Solar modules lie on runs of rail, each in two lengths because no part may exceed 4 m. Design the front length. Datum: underside of its rear end, where an insert joins it to the next length.

- Supports cross below at 520 and 2,820 mm. Their clamps hook a foot 58 wide with edge beads 2.5 wide and 6.5 high.
- Module clamps stand on top at 520, 1,537, 2,554 and 3,571; the last reaches 15 further. Their M8 nuts need a 22 mm mouth under 4 mm lips undercut by 20 degrees, guide walls 27 apart down to 13, and a floor at 23.
- Two ST6.3 screws enter the insert at 50 and 100, through opposite side walls, 32 up.

Wind lifts with 1.56 N/mm; supports are 2,300 apart. Deflection must stay under 15 mm. Outdoors for 25 years. 16,000 a year.

The load is a long, even pull, so depth matters most. The rail is a hollow 6061-T6 extrusion, 90 mm high, with the nut channel in its top and the beaded foot below. It is sawn, drilled and anodised.

As a simple span it would see 1.56 x 2,300²/8 = 1.03 kN m. Its modulus is about 14,800 mm³, which gives 70 MPa against a yield of 240. Simply supported, it would bend 5wL⁴/384EI = 12 mm, and continuity over the supports reduces that. So 1.8 mm side walls are enough, with 3.5 mm in the foot where the clamps pull.

The sides taper by 4 degrees, and a 44 mm flange on top gives the module clamps their seat. At 3,600 mm the rail ends 14 mm beyond the last clamp.

The two screw holes are 7 mm, so that an ST6.3 passes freely and draws the insert against the wall.

CAD program (CadQuery, mm):

```python
"""Front rail."""

from math import cos, radians, sin, tan
import cadquery as cq

MOUTH, LIP_T, CHANNEL_H = 22, 4, 23  # every clamp bolt reaches 8.5 or more into a nut that lies on the floor
LIP_UNDERCUT = 20  # degrees: the nut's wings centre on the lips and draw them together
NUT_SEAT, NUT_SEAT_RUN = 27, 3  # its walls keep the nut square at every height, from the floor to the lips
SOLE_W, BEAD_W, BEAD_H = 58, 2.5, 6.5
NUT_H = 12
NUT_EDGE = 2
NUT_SEAT_H = CHANNEL_H - NUT_H + NUT_EDGE
RAIL_H, RAIL_TOP_W, RAIL_TOP_T, RAIL_FOOT_W, RAIL_TAPER = 90, 44, 2, 46, 4
RAIL_SOLE_T, RAIL_WALL, RAIL_FLOOR = 3.5, 1.8, 2.5
FRONT_RAIL_L = 3600  # the splice lies midway between two module clamps, where the run's bending moment is least
SPLICE_SCREWS, SPLICE_SCREW_H = ((1, 50), (-1, 100)), 32  # wall and distance from the rail's end
SCREW_HOLE = 7


def both_halves(half):
    """A symmetric outline from its right half, which runs upward."""
    return [*half, *((-u, *rest) for u, *rest in reversed(half))]


def sole(wall_at, thickness):
    """The beaded foot that a clamp hooks over."""
    edge = SOLE_W / 2
    return [(edge, 0, 0.5), (edge, BEAD_H, 0.5), (edge - BEAD_W, BEAD_H, 0.5), (edge - BEAD_W, thickness), (wall_at, thickness)]


def undercut(width):
    """How far the lips' underside has risen from the mouth, at that width."""
    return (width - MOUTH) / 2 * tan(radians(LIP_UNDERCUT))


def channel(top, upper_half, floor_half):
    """Undercut lip, nut seat, and the wider room below in which the nut tilts."""
    lip, under = MOUTH / 2, top - LIP_T
    return [(lip, top, 0.5), (lip, under), (NUT_SEAT / 2, under + undercut(NUT_SEAT)), (NUT_SEAT / 2, top - NUT_SEAT_H),
            (upper_half, top - NUT_SEAT_H - NUT_SEAT_RUN), (floor_half, top - CHANNEL_H, 1)]


def rail_side(z, inset=0):
    """Half the rail's width at height z, less inset."""
    return RAIL_FOOT_W / 2 - (z - RAIL_SOLE_T) * tan(radians(RAIL_TAPER)) - inset


def rail_room(inset, z0, z1, radius):
    return both_halves([(rail_side(z, inset), z, radius) for z in (z0, z1)])


RAIL_ROOF, RAIL_EAVES = RAIL_H - CHANNEL_H - RAIL_WALL, RAIL_H - RAIL_TOP_T
RAIL_SECTION = both_halves([*sole(RAIL_FOOT_W / 2, RAIL_SOLE_T), (rail_side(RAIL_EAVES), RAIL_EAVES, 1), (RAIL_TOP_W / 2, RAIL_EAVES), (RAIL_TOP_W / 2, RAIL_H, 0.5),
                            *channel(RAIL_H, rail_side(RAIL_H - NUT_SEAT_H - NUT_SEAT_RUN, RAIL_WALL), rail_side(RAIL_H - CHANNEL_H, RAIL_WALL))])
RAIL_VOID = rail_room(RAIL_WALL, RAIL_FLOOR, RAIL_ROOF, 1)


def profile(corners):
    """The outline as a sketch; a corner's third number is its fillet radius."""
    points = [c[:2] for c in corners]
    face = cq.Sketch().polygon([*points, points[0]])
    for u, v, radius in (c for c in corners if len(c) == 3):
        face = face.vertices(cq.selectors.NearestToPointSelector((u, v, 0))).fillet(radius).reset()
    return face


def on_rail_wall(x, wall):
    """A splice screw's place on the sloping wall at +y (1) or -y (-1), with z pointing out."""
    slope = radians(RAIL_TAPER)
    return cq.Plane(origin=(x, wall * rail_side(SPLICE_SCREW_H), SPLICE_SCREW_H),
                    xDir=(1, 0, 0), normal=(0, wall * cos(slope), sin(slope)))


SCREWS_IN_RAIL = [on_rail_wall(from_end, wall) for wall, from_end in SPLICE_SCREWS]
length = FRONT_RAIL_L

part = cq.Workplane("YZ").placeSketch(profile(RAIL_SECTION)).extrude(length)
part = part.cut(cq.Workplane("YZ").placeSketch(profile(RAIL_VOID)).extrude(length))
for place in SCREWS_IN_RAIL:
    part = part.cut(cq.Workplane(place).circle(SCREW_HOLE / 2).extrude(-2 * RAIL_WALL))

result = part
```
